Each side of a pool robot's body is edged by a rail that climbs at the front, runs along the top and drops at the rear. This piece closes the left rail's outside and underside.

Datum: front axle, on the floor; x rear, z up, y right.
- Outer surface: y = -(193 - (x-165)²/2330 - (360-z)²/3000).
- Upper seam with the frame, (x, z): (-39, 112), (-33, 140), (-9, 250), (22, 312), (72, 320), (210, 331), (286, 315), (319, 297), (337, 232).
- The frame's inner wall stands 28 mm in from that surface. It reaches 23 below the seam on top, 29 or more in front.
- Screws, 3.5 mm, come through that wall at (-19, 175), (11, 279), (100, 313), (235, 320), (321, 278).
- A side skin fills the area inside the rail, from (-23, 100) by (22, 298) and (294, 312) to (328, 208). Above a crease, at z = 231 in front and 266 behind, it leans in toward the lid, so fingers reach under the rail.
- The chassis's rim passes under both feet, at z = 112 in front and 216 behind.
- Knocks, sun, chlorine; 40,000 a year.

It is a visible piece that lives in the sun, so it is ASA, moulded in one shot: the cavity forms the outside, the core the screw bosses and ribs.

- The section is a bent strip, 2.4 to 2.9 mm thick. It follows the body's side for 12 to 19.5 mm below the seam, then folds inward underneath and ends 0.25 mm before the frame's inner wall. Open toward the frame, it draws straight off sideways.
- The fold leans instead of lying square, which gives fingers a smooth underside.
- Five bosses, about 7 mm across, reach in to the frame's wall at the given places. The screws enter from inside, so none shows.
- The seam gap is 0.3 mm. The area behind the skin's outline is cut away 0.6 mm wider than that outline, because the skin's edge and the cut taper in opposite ways: this leaves 0.75 mm at the front foot, 0.37 at the front crease and 0.3 at the rear one, the tightest place. A cut only 0.35 mm wider would leave 0.05 there, and the two mouldings would touch.
- The front foot stands 0.8 mm clear of the rim, because the gate is there and leaves a stub. The rear foot keeps 0.3.
- Each foot has a rib against knocks. Below the skin's crease the cut takes the whole fold, and leaves strips, 17 mm wide in front and 13 behind, that hang 50 to 60 mm free with only air behind them. Plain, they would be too weak: 10 N at the end would bend them in by 8 to 9 mm, and less than 20 N would reach the ASA's 50 MPa. The rib runs down the inside, 1.7 mm thick and 12 deep, from 15 to 20 mm above the crease, where the fold takes over, to the foot's end. It makes the strip over 30 times as stiff, so that 10 N bends the strip itself by about 0.3 mm, and it takes about 70 N to reach 50 MPa in it. In front the rib runs on past the boss at z = 175: the strip has no fold for another 55 mm above it, and would bend there instead. Both ribs pass through the middle of a boss, and draw off sideways with it.

The part in CadQuery (millimetres):

```python
"""Left rail cover."""

import math
import cadquery as cq

WALL = 3
GAP = 0.3  # seams between mouldings
GATE_ROOM = 0.8  # left free for a gate's vestige
RIM_Z = 112
RIM = [(-90, RIM_Z), (36, RIM_Z), (345, 219), (390, 219)]  # the seam between chassis and body
RAIL_W = 31
# the seam, the inner edge, and how far the side stays flat
RAIL_ROWS = [((1, 283), (29, 274), 17), ((9, 300), (34, 284), 18), ((22, 312), (42, 291), 16), ((42, 317), (53, 294), 14),
             ((72, 320), (75, 297), 13), ((125, 324.5), (127, 301.5), 13), ((180, 329), (182, 306), 13), ((210, 331), (210, 308), 13),
             ((236, 329.5), (233, 306.5), 14), ((262, 323), (256, 302), 14), ((286, 315.5), (279, 295.5), 13), ((305, 308), (294, 289), 12),
             ((319, 297), (302, 282), 12), ((328, 280), (306, 274), 14)]
FRONT_LEG = [(102, 34), (140, 36), (178, 38), (215, 38), (250, 34)]  # height, depth
DECK_Z = 259.2
REAR_LEG = [(DECK_Z - WALL, 24), (232, 24), (200, 24)]
COVER_SCREWS = [(-19, 175), (11, 279), (100, 313), (235, 320), (321, 278)]
FOOT_RIBS = [(-30, 113), (-19, 175), (-2.7, 247)], [(333.3, 216), (321, 278), (318, 286)]  # each from the foot's end through a screw boss to where the fold takes over
SKIN_FRONT, SKIN_REAR = [(-23, 100), (-10, 171), (4, 232), (22, 298)], [(294, 312), (313, 281), (318, 266), (328, 208)]
SKIN_ROWS = [(-30, 226, 252), (26, 235, 268), (70, 241, 277), (121, 247, 284), (176, 253, 290), (261, 261, 298), (335, 268, 302)]  # x, the crease's height, the top edge's height
SKIN_EDGE_Y = 139
S35 = (3.5, 2.8, 4, 7.5)


def outline(points, grow=0.0):
    """The corners of a closed line of straights, moved outward by grow."""
    spots = [cq.Vector(*p) for p in points]
    hand = math.copysign(1, sum(a.cross(b).z for a, b in zip(spots, spots[1:] + spots[:1])))
    corners = []
    for k, spot in enumerate(spots):
        a, b = (spot - spots[k - 1]).normalized(), (spots[(k + 1) % len(spots)] - spot).normalized()
        turn = math.atan2(a.cross(b).z, a.dot(b))
        out = cq.Vector(a.y + b.y, -a.x - b.x, 0).normalized() * hand
        corners.append(spot + out * (grow / math.cos(turn / 2)))
    return corners


def athwart(points, y0, y1, slope=0.0, grow=0.0):
    """A side outline (x, z) drawn across the robot from y0 to y1; it shrinks on the way by slope."""
    wires = []
    for y in (y0, y1):
        corners = outline(points, grow - slope * abs(y - y0))
        wires.append(cq.Wire.makePolygon([cq.Vector(p.x, y, p.y) for p in corners], close=True))
    return cq.Solid.makeLoft(wires, True)


def peg(at, d, y0, y1, slope):
    """A boss or hole across the robot at (x, z), d across at y0; it grows toward y1 by slope."""
    length = y1 - y0
    return cq.Solid.makeCone(d / 2, d / 2 + slope * length, length, cq.Vector(at[0], y0, at[1]), cq.Vector(0, 1, 0))


def spans(points, steps):
    """The poles of the cubic Bézier curves that lead smoothly through points."""
    chords = [(b - a) * (1 / step) for a, b, step in zip(points, points[1:], steps)]
    ways = [(a * t + b * s) * (1 / (s + t)) for a, b, s, t in zip(chords, chords[1:], steps, steps[1:])]
    ways = [chords[0] * 2 - ways[0], *ways, chords[-1] * 2 - ways[-1]]
    return [[a, a + u * (step / 3), b - v * (step / 3), b] for a, b, u, v, step in zip(points, points[1:], ways, ways[1:], steps)]


def blend(cuts):
    """A smooth solid through flat polygons."""
    steps = [(b[0] - a[0]).Length for a, b in zip(cuts, cuts[1:])]
    rails = [[cq.Edge.makeBezier(curve) for curve in spans(list(corner), steps)] for corner in zip(*cuts)]
    faces = [cq.Face.makeRuledSurface(a, b) for pair in zip(rails, rails[1:] + rails[:1]) for a, b in zip(*pair)]
    ends = [cq.Face.makeFromWires(cq.Wire.makePolygon(cut, close=True)) for cut in (cuts[0], cuts[-1])]
    return cq.Solid.makeSolid(cq.Shell.makeShell(faces + ends))


def side_y(x, z):
    """The side bulges in plan and leans in toward the tracks."""
    return 193 - (x - 165) ** 2 / 2330 - (360 - z) ** 2 / 3000


def front_x(y, z):
    return -64 + 0.115 * (z - 100) + 0.00035 * (z - 100) ** 2 + y * y / 1170


def rear_x(y, z):
    return 362 - 0.18 * (z - 216) - y * y / 1900


def within_side(inset):
    """What lies deeper than inset behind the side, which is a paraboloid about (165, 360), narrower along x."""
    r0, r1 = 20, 400
    bowl = (
        cq.Workplane("XY")
        .moveTo(r0, -150)
        .lineTo(r1, -150)
        .lineTo(r1, -r1 ** 2 / 3000)
        .bezier([((r0 + r1) / 2, -r0 * r1 / 3000), (r0, -r0 ** 2 / 3000)], includeCurrent=True)
        .close()
        .revolve(180, (0, 0, 0), (0, 1, 0))
    )
    narrow = cq.Matrix([[math.sqrt(2330 / 3000), 0, 0, 0], [0, 1, 0, 0], [0, 0, 1, 0], [0, 0, 0, 1]])
    return bowl.val().transformGeometry(narrow).translate(cq.Vector(165, 193 - inset, 360))


def below(line, lift=0.0):
    points = [*((x, z + lift) for x, z in line), (line[-1][0], 0), (line[0][0], 0)]
    return cq.Workplane("XZ").polyline(points).close().extrude(260, both=True).val()


def rail_rows():
    rows = []
    for z, depth in FRONT_LEG:
        x = -20
        for _ in range(4):
            x = front_x(side_y(x, z), z) + 3.5
        rows.append(((x, z), (x + depth, z), 19.5))
    rows += RAIL_ROWS
    for z, depth in REAR_LEG:
        x = 335
        for _ in range(4):
            x = rear_x(side_y(x, z), z) - 5.8
        rows.append(((x, z), (x - depth, z), 15))
    return rows


def seat_y(at):
    """The flat seat for a screw's head in the rail's inner wall."""
    return side_y(*at) - RAIL_W + 0.8


def skin_body(t, proud=0.0):
    """What the right skin's outside (t = 0) or inside encloses: the side, a crease, and a shoulder that rises to the lid."""
    rows = []
    for x, crease, top in SKIN_ROWS:
        flank = lambda z: cq.Vector(x, side_y(x, z) - t + proud, z)
        a, b = flank(crease - 0.4 * t - 1.6 * proud), cq.Vector(x, SKIN_EDGE_Y - t, top - 0.95 * t)
        knee = cq.Vector(x, a.y - 0.42 * (a.y - b.y) + 0.1 * t, a.z + 0.72 * (b.z - a.z))
        foot = cq.Vector(x, b.y, 95 - t)
        heel = flank(foot.z)
        belly = flank((heel.z + a.z) / 2) * 2 - (heel + a) * 0.5
        rows.append([foot, heel, belly, a, knee, b])
    steps = [b[0] - a[0] for a, b in zip(SKIN_ROWS, SKIN_ROWS[1:])]
    tracks = [spans(list(track), steps) for track in zip(*rows)]
    stations = [(k, u) for k in range(len(steps)) for u in (0, 0.25, 0.5, 0.75)] + [(len(steps) - 1, 1)]
    sections = []
    for k, u in stations:
        weights = ((1 - u) ** 3, 3 * u * (1 - u) ** 2, 3 * u * u * (1 - u), u ** 3)
        points = []
        for track in tracks:
            p, q, r, s = (pole * w for pole, w in zip(track[k], weights))
            points.append(p + q + r + s)
        foot, heel, belly, a, knee, b = points
        sections.append(cq.Wire.assembleEdges([
            cq.Edge.makeLine(foot, heel),
            cq.Edge.makeBezier([heel, belly, a]),
            cq.Edge.makeBezier([a, knee, b]),
            cq.Edge.makeLine(b, foot),
        ]))
    return cq.Solid.makeLoft(sections)


def skin_outline(root, tip, grow=0.0):
    return athwart([*SKIN_FRONT, *SKIN_REAR, (SKIN_REAR[-1][0], SKIN_FRONT[0][1])], root, tip, 0.01, grow)


def rail_boss(at, end):
    """A screw boss that stands on the rail's inner wall."""
    return peg(at, S35[3] - 0.5, seat_y(at), end, 0.01).cut(within_side(RAIL_W - WALL - 0.04))


def foot_rib(line):
    """Stiffens a foot against knocks: 12 deep behind the wall, and 1.7 thick at its root all along the leaning side."""
    half = lambda x, z: 0.85 + 0.009 * (190 - (side_y(x, z) - 2.8))
    front, rear = ([(x + s * half(x, z), z) for x, z in line] for s in (-1, 1))
    return athwart([*front, *rear[::-1]], 190, 130, 0.009).intersect(within_side(0.8)).cut(within_side(0.8 + 14))


def make_right_rail_cover():
    cuts = []
    for seam, inner, flat in rail_rows():
        way = (cq.Vector(*seam) - cq.Vector(*inner)).normalized()
        depth = min(math.dist(seam, inner), 32)
        at = lambda y, d: cq.Vector(seam[0] + way.x * d, y, seam[1] + way.y * d)
        y = lambda d, inset: side_y(at(0, d).x, at(0, d).z) - inset
        points = [(0, -GAP), (0, -flat), (11, 1 - depth), (RAIL_W - WALL - 0.25, -depth), (RAIL_W - WALL - 0.25, 2.4 - depth), (12.2, 3.5 - depth), (2.8, 1.2 - flat), (2.8, -GAP)]
        cuts.append([at(y(d, inset), d) for inset, d in points])
    cover = blend(cuts)
    cover = cover.cut(below(RIM, GAP), below(RIM[:2], GATE_ROOM))  # it is gated under its front foot
    cover = cover.cut(skin_body(-0.7, 3).intersect(skin_outline(120, 210, 0.6)))  # the tapers leave 0.3 of it at the tightest place
    cover = cover.fuse(*[rail_boss(at, side_y(*at) - 1.5) for at in COVER_SCREWS], *[foot_rib(line) for line in FOOT_RIBS])
    cover = cover.cut(*[peg(at, S35[1], seat_y(at), side_y(*at) - WALL, -0.01) for at in COVER_SCREWS])
    return max(cover.Solids(), key=lambda solid: solid.Volume())


result = cq.Workplane(obj=make_right_rail_cover()).mirror("XZ")
```
